This part surrounds a robot mower's spinning blades and rides up and down with them. It must meet stones and roots before the blades do, yet let grass in at the front and out at the back.

Datum: the disc's axis, on the underside of an aluminium plate; y forward, z up, in mm.

- Plate: M4 nuts at (±85, ±44), a round hole of 5.4 at (70, 0), and a slot of 7 x 5.4 at (−70, 0), long in x.
- Blades sweep a radius of 110 at z −22, with screw heads down to −24.7. The disc, radius 101, reaches up to −12.1.
- A boss and screw heads round the axis need 56 across.
- At the lowest cut the ground is at z −41.5. Casters turn 156 ahead of the axis.
- Bumping an obstacle: 145 N at the lower edge.
- Wet grass, grit.
- 60,000 a year.

The lower edge has to lie between the screw heads and the ground. I put it at z −33.5, which is 8.8 mm below the heads and leaves 8 mm to the ground at the lowest cut. The front edge is rounded by 12 mm, so it slides up a bump.

Two side walls form a channel that is open to front and rear. At blade height they keep 18 mm from the tips at the sides. Two teeth stand at each front corner, cored so that they don't sink. With these alone, 159 mm stand open between the inner teeth, and behind a top that ends at y 94, 16 mm short of the blade tips, a narrower stone meets the blades first. So the top runs on to y 135 in the middle and carries five more teeth at x 0, ±28 and ±56, from y 120 to 135. They keep 10 mm from the tips and 21 mm from the casters, and gaps of 19 to 22 mm let the grass in; a smaller stone still gets through. These teeth are hollow from above, and run back as ribs under the top. I ask the plate's designer to run the plate on to y 135 too, over x ±62, with two more M4 nuts at (±14, 115), so that it backs the top and closes the teeth. The guard mustn't be made before this is settled: the plate as given has no nuts there, and doesn't back these teeth.

A 3 mm top lies against the plate, with a 62 mm hole for the boss. Two pegs, 5.2 mm thick, fit the plate's hole and slot: the first locates the guard, and the slot takes up the moulding's shrinkage. Six screws hold it. A 145 N bump at the lower edge makes 4.9 N m, which is about 28 N on each of two screws 88 mm from the other pair. If one middle tooth takes it all, its rib bears on the plate as little as 18.6 mm behind the two front screws, which pulls about 260 N on them together: 130 N on each if it is the tooth at x 0, but most of it on the nearer screw if it is one at x ±28. The rib alone then sees some 44 MPa, about half of what the material bears.

Glass-filled polypropylene is stiff enough, takes up no water and costs little as a wearing part.

CAD program (CadQuery, mm):

```python
"""Guard, drawn about the disc's axis at the top of its stroke: z counts from the ground, so the plate's underside lies at z = 91.5."""

import math
import cadquery as cq

WALL = 3  # of all large mouldings
FILLET = WALL / 2
SIDES = (1, -1)  # right, left
BIG_CLEAR = 4.8


def slope(degrees):
    return math.tan(math.radians(degrees))


def both(places):
    """Each place, and its twin on the left."""
    return [(side * x, *rest) for x, *rest in places for side in SIDES if x or side > 0]


def symmetric(half):
    """The whole outline from its right half."""
    return [*half, *[(-x, *rest) for x, *rest in reversed(half) if x]]


def oblong(x0, x1, y0, y1, r=0):
    return [(x0, y0, r), (x1, y0, r), (x1, y1, r), (x0, y1, r)]


def outline(corners, grow=0, z=0):
    """A wire through corners (x, y, radius), grown all round by grow."""
    area = sum(a[0] * b[1] - b[0] * a[1] for a, b in zip(corners, [*corners[1:], corners[0]]))
    corners = list(corners if area > 0 else reversed(corners))
    spots, ends, edges = [cq.Vector(c[0], c[1], z) for c in corners], [], []
    for k, corner in enumerate(corners):
        come = (spots[k] - spots[k - 1]).normalized()
        go = (spots[(k + 1) % len(spots)] - spots[k]).normalized()
        turn = math.atan2(come.cross(go).z, come.dot(go))
        out = cq.Vector(come.y + go.y, -come.x - go.x, 0).normalized()
        tip = spots[k] + out * (grow / math.cos(turn / 2))
        r = max(corner[2] + grow * math.copysign(1, turn), 0.5) if len(corner) > 2 and corner[2] else 0
        leg = r * abs(math.tan(turn / 2))
        middle = tip - out * math.copysign(r / math.cos(turn / 2) - r, turn)
        ends.append((tip - come * leg, middle, tip + go * leg, r))
    for k, (start, middle, end, r) in enumerate(ends):
        edges.append(cq.Edge.makeLine(ends[k - 1][2], start))
        if r:
            edges.append(cq.Edge.makeThreePointArc(start, middle, end))
    return cq.Wire.assembleEdges(edges)


def prism(corners, z0, z1, draft=0, grow=0):
    """The outline at z0, drawn to z1; it narrows on its way by draft degrees, and widens if they are negative."""
    if draft < 0:
        return prism(corners, z1, z0, -draft, grow - abs(z1 - z0) * slope(draft))
    face = cq.Face.makeFromWires(outline(corners, grow))
    solid = cq.Solid.extrudeLinear(face, cq.Vector(0, 0, abs(z1 - z0)), draft)
    if z1 < z0:
        solid = solid.mirror("XY")
    return cq.Workplane(obj=solid.translate(cq.Vector(0, 0, z0)))


def block(x0, x1, y0, y1, z0, z1):
    return cq.Workplane(origin=(x0, y0, z0)).box(x1 - x0, y1 - y0, z1 - z0, centered=False)


def loft(*wires):
    return cq.Workplane(obj=cq.Solid.makeLoft(list(wires), True))


def along_x(shape):
    """Turns a shape drawn in (y, z, x) into place."""
    return cq.Workplane(obj=shape.val().moved(cq.Location(cq.Plane.named("YZ"))))


def pair(*shapes):
    """Each shape, and its mirror image on the left."""
    return cq.Workplane().newObject([copy for shape in shapes for copy in (shape.val(), shape.val().mirror("YZ"))])


def is_sharp(edge, shape):
    """Whether the two faces of the shape at this edge meet in a corner."""
    middle = edge.positionAt(0.5)
    normals = [face.normalAt(middle) for face in edge.ancestors(shape, "Face").Faces()]
    return len(normals) == 2 and normals[0].cross(normals[1]).Length > 0.2


BEAD_GAP = 1.5
CUP_FLOOR = 96
CARRIER_T = 3
GUARD_SCREWS, GUARD_PEGS = both([(85, 44), (85, -44), (14, 115)]), both([(70, 0)])
GUARD_Z, GUARD_TOP, GUARD_HALF, GUARD_TEETH = 58, CUP_FLOOR - BEAD_GAP - CARRIER_T, 141, (84, 110)
MIDDLE_TEETH, MIDDLE_WALL = (-56, -28, 0, 28, 56), 2.2

walls = symmetric([(106, -86), (GUARD_HALF, -22, 30), (GUARD_HALF, 124)])


def way(x, z, grow):
    return outline(symmetric([(x - 46, -110), (x, -23, 25), (x, 160)]), grow, z)


def pocket(depth):
    return loft(way(132.8, GUARD_Z - 1, depth), way(121 - depth * 0.35, GUARD_TOP - WALL + depth * 1.4, depth))


def runner(depth, front):
    return along_x(prism([(-100, GUARD_Z), (front - 1, GUARD_Z, 12), (front, 110), (-100, 110)], -160, 160, 0, -depth))


def body(depth):
    return prism(walls, GUARD_Z, GUARD_TOP + depth, -1, -depth).intersect(runner(depth, 123.5))


def mound(depth):
    return loft(*[outline(oblong(x, 150, y0, y1, r), -depth * 0.8, z + depth)
                  for x, y0, y1, r, z in ((79, 89, 103, 4, 76), (63, 67, 111, 12, GUARD_TOP))])


dam = mound(0).intersect(pocket(2.4))
hollow = mound(2.6).intersect(block(0, 133, 0, 140, 70, 100))


def tooth(x):
    corners = [(x - 4.5, 94), (x + 4.5, 94), (x + 1.2, 125), (x - 1.2, 125)]
    return prism(corners, GUARD_Z, GUARD_TOP, -0.7).intersect(runner(0, 125.5))


def core(x):
    return prism([(x - 2.6, 96), (x + 2.6, 96), (x + 1.2, 112), (x - 1.2, 112)], GUARD_Z, 86, 0.6).cut(dam)


# the middle teeth run back as ribs under the top, over the blades; they are hollow from above, where the plate closes them
def nose(depth):
    corners = [(120, GUARD_Z), (134.5, GUARD_Z, 12), (135.5, 110), (95, 110), (95, 89), (119.7, 80, 4)]
    return along_x(prism(corners, -90, 90, 0, -depth))


def middle_tooth(x, depth):
    corners = [(x - 5, 90), (x + 5, 90), (x + 4, 140), (x - 4, 140)]
    return prism(corners, GUARD_Z, GUARD_TOP + depth, -0.7, -depth).intersect(nose(depth))


apron = prism(symmetric([(84, 100), (84, 120), (62, 136)]), GUARD_TOP - WALL, GUARD_TOP, -1).intersect(nose(0))  # the top, carried on over these teeth

troughs = body(2.8).cut(pocket(WALL))  # the runners' troughs narrow to 1.4
troughs = (
    troughs.edges()
    .filter(lambda e: e.positionAt(0.5).z < GUARD_TOP and is_sharp(e, troughs.val()))
    .fillet(0.5)
)

guard = (
    body(0)
    .cut(troughs)
    .cut(pocket(0).faces(">Z").edges().fillet(FILLET))
    .cut(pair(block(76, 120, 108, 140, 82, 100)))
    .union(apron)
)
for x in MIDDLE_TEETH:
    guard = guard.union(middle_tooth(x, 0))
guard = guard.union(pair(dam, *map(tooth, GUARD_TEETH)))
guard = guard.cut(pair(hollow, *map(core, GUARD_TEETH)))
for x in MIDDLE_TEETH:
    guard = guard.cut(middle_tooth(x, MIDDLE_WALL))

for x, y in GUARD_PEGS:
    guard = guard.union(
        cq.Workplane("XZ", origin=(x, y, 0))
        .polyline([(0, GUARD_TOP), (2.6, GUARD_TOP), (2.55, GUARD_TOP + 2.2), (2, GUARD_TOP + 2.8), (0, GUARD_TOP + 2.8)])
        .close()
        .revolve(360, (0, 0, 0), (0, 1, 0))
    )

guard = guard.cut(cq.Workplane(origin=(0, 0, 85)).circle(62 / 2).extrude(15))
guard = guard.cut(cq.Workplane(origin=(0, 0, 85)).pushPoints(GUARD_SCREWS).circle(BIG_CLEAR / 2).extrude(15))  # ISO 273 coarse for M4

result = guard
```
